- Protects a servo motor's encoder receptacle from dirt and knocks until the cable is fitted.
- Datum: underside of the receptacle's foot, z = 0, at its centre.
- Foot: 18.8 x 16, corners R2, 2.6 high.
- Above it: a central shroud, 11.4 x 7, up to z = 10.5, and two round bosses, 4.4 across, up to z = 5 at (7, 5.6) and (-7, -5.6).
- Two screw heads, 4 across, up to z = 4.2 at the opposite corners.
- Must stay on through parcel transport, and go on and come off by hand, without tools.
- It need not seal: the cable's plug does that later.
- Clean, dry storage; painted metal beside it.
- One a motor, 20,000 a year.

A cap that holds by its own stretch needs no latch on the receptacle. It is moulded in a soft TPE, and its inside widens towards the mouth, so the core pulls straight out.

The skirt's inside is 18.3 x 15.5 mm against a foot of 18.8 x 16, so it grips by 0.25 mm a side. The first 0.7 mm of the mouth flares to 19 x 16.2 and finds the foot by itself.

Above the foot the inside narrows, but stays well clear of the shroud, so a knock on the cap meets rubber and air before the contacts. The inner roof is at 12.1 mm, 1.6 above the shroud.

Outside, the cap swells to 22.2 x 19.3 mm at 4 mm height. The mould parts round this bulge, and both halves draw away from it. A small nub ends the top at 15.9 mm.

The model, in build123d:

```python
"""Cap."""

from functools import cache
from build123d import *

RECEPTACLE = (18.8, 16)
RECEPTACLE_R = 2
SHROUD_H = 10.5
CAP_GRIP, CAP_BULGE = 0.25, 4
CAP_ROWS = [(0, 21.2, 18.4, 3.2), (2, 22, 19.1, 3.5), (CAP_BULGE, 22.2, 19.3, 3.6), (6.2, 21.4, 18.6, 3.6), (8.4, 20, 17.4, 3.5),
            (10.4, 19.3, 16.8, 3.4), (12, 18.4, 15.9, 3.4), (13, 16.2, 13.8, 3.4), (13.5, 12, 10.4, 3.3), (13.9, 7.4, 7, 3.2),
            (14.6, 4.9, 4.8, 2.3), (15.4, 3.2, 3.1, 1.5), (15.9, 1.2, 1.2, 0.5)]  # height, width, length, corner; the last rows are the nub
CAP_ROOM = [(0, -0.7), (0.7, 0), (5, 0.15), (SHROUD_H - 1, 1.5), (SHROUD_H + 0.6, 2.2), (12.1, 4.7)]  # height, less than the grip


@cache
def cap_skin():
    with BuildPart(mode=Mode.PRIVATE) as skin:
        for z, width, length, corner in CAP_ROWS:
            with BuildSketch(Plane.XY.offset(z)):
                RectangleRounded(width, length, corner)
        loft()
    return skin.part


@cache
def cap_room():
    width, length = RECEPTACLE[0] - 2 * CAP_GRIP, RECEPTACLE[1] - 2 * CAP_GRIP
    with BuildPart(mode=Mode.PRIVATE) as room:
        for z, less in CAP_ROOM:
            with BuildSketch(Plane.XY.offset(z)):
                RectangleRounded(width - less, length - less, RECEPTACLE_R)
        loft(ruled=True)
    return room.part


with BuildPart() as cap:
    add(cap_skin())
    add(cap_room(), mode=Mode.SUBTRACT)

result = cap.part
```
